The waist motor drives its gears through this shaft, and the cables of both legs pass down its middle. Peak torque is 15.9 N m and speed about 3,000 rpm.

Distances run rearward from the front face of the planet wheels.

- 0 to 7: three wheels of 42 teeth, module 0.9, 20 degrees, profile shift -0.65, 27 mm from the axis.
- 12.8 to 34.2: the aluminium rotor hub, 15.36 mm bore, pushed on from the rear.
- 34.2 to 44.2: two ball bearings, 15 x 24 x 5 mm.
- Behind them to 49.4: the hub of a magnet ring, 15.06 mm bore, bonded on.

An 11 mm steel cable tube stands inside and turns slowly with the joint, so it must not touch. A collar of 21 mm bore surrounds the teeth at the rear. One per robot, 150 a year.

The wheels fix the teeth: 27 mm at module 0.9 makes 60 teeth together, so the sun has 18, shifted by +0.65. The shift also thickens the root circle to 15.1 mm, which matters because the bore takes most of the shaft.

The bore is 11.6 mm, 0.3 mm clear of the tube all round. That leaves 1.76 mm of wall under the teeth. At 15.9 N m this section sees 36 MPa in shear, so the thin wall is enough.

Teeth and shaft are one piece of 16MnCr5, turned, hobbed, case-hardened and ground. The bearing seat is 15 mm. The hub's seat is a knurled step of 15.4 mm, so the hub slides freely over the bearing seat and bites only at its place. The knurl carries the torque, which a smooth press in warm aluminium might not.

The teeth run 0.5 mm past the wheels in front.

CAD program (FreeCAD, mm):

```python
"""Waist sun shaft. z is its axis and points forward; the front face of the planet wheels lies at z = -36.8."""

import math
import FreeCAD as App
import Part
from FreeCAD import Vector

KNURL_STEP = 0.4
WAIST_DRIVE = dict(
    length=86, module_1=0.9, sun=18, shift_1=0.65, wheel_z=(-43.8, -36.8), web_z=(-51.6, -49.6),
    shaft=15, tube=(11, 0.3), rotor_bearing=("6802", 15, 24, 5, 17.9))
BACKLASH = 0.05
BACK = 4
TUBE_PLAY = 0.6


def polar(r, angle, z=0):
    return Vector(r * math.cos(math.radians(angle)), r * math.sin(math.radians(angle)), z)


def turned(*profile):
    """Revolves a profile of (diameter, z) about z."""
    points = [Vector(d / 2, 0, z) for d, z in profile]
    face = Part.Face(Part.makePolygon(points + points[:1]))
    return face.revolve(Vector(0, 0, 0), Vector(0, 0, 1), 360)


def gear(module, teeth, shift, z):
    """Involute teeth of 20 degrees, the first at the angle 0, as a face at the height z."""
    angle, pitch_r = math.radians(20), module * teeth / 2
    base = pitch_r * math.cos(angle)
    tip, root = (pitch_r + module * (shift + k) for k in (1, -1.25))
    half = (module * (math.pi / 2 + 2 * shift * math.tan(angle)) - BACKLASH) / 2 / pitch_r

    def flank(r):
        roll = math.acos(min(base / r, 1))
        return math.degrees(half + math.tan(angle) - angle - math.tan(roll) + roll)

    foot = max(root, base)
    radii = (foot, 0.55 * foot + 0.45 * tip, tip)
    edges = []
    for k in range(teeth):
        first = 360 * k / teeth
        following = 360 * (k + 1) / teeth
        rising = [polar(r, first - flank(r), z) for r in radii]
        falling = [polar(r, first + flank(r), z) for r in reversed(radii)]
        edges.append(Part.Arc(*rising).toShape())
        edges.append(Part.makeLine(rising[-1], falling[0]))
        edges.append(Part.Arc(*falling).toShape())
        gap = [polar(root, first + flank(foot), z), polar(root, following - flank(foot), z)] if foot > root else []
        points = [falling[-1], *gap, polar(foot, following - flank(foot), z)]
        edges += [Part.makeLine(a, b) for a, b in zip(points, points[1:])]
    return Part.Face(Part.Wire(edges))


def board_level(D):
    return -D["length"] - BACK


def encoder_level(D):
    return board_level(D) + 1.8


def bearing_floor(D):
    return encoder_level(D) + 7.2


def sun_span(D):
    return D["web_z"][1], D["wheel_z"][1] + 0.5


def hub_seat(D):
    """The knurled step of the sun shaft that carries the rotor hub: its diameter and its rear end."""
    return D["shaft"] + KNURL_STEP, bearing_floor(D) + 2 * D["rotor_bearing"][3]


D = WAIST_DRIVE

(z0, z1), end, (seat, shoulder) = sun_span(D), encoder_level(D) + 2.2, hub_seat(D)
shaft = D["shaft"]

sun = gear(D["module_1"], D["sun"], D["shift_1"], z0).extrude(Vector(0, 0, z1 - z0))
sun = sun.fuse(turned(
    (0, end), (shaft - 0.6, end), (shaft, end + 0.3), (shaft, shoulder), (seat, shoulder), (seat, z0), (0, z0)))
sun = sun.removeSplitter()
bore = Part.makeCylinder((D["tube"][0] + TUBE_PLAY) / 2, z1 - end + 2, Vector(0, 0, end - 1))
sun = sun.cut(bore).removeSplitter()

result = sun
Part.show(result)
```
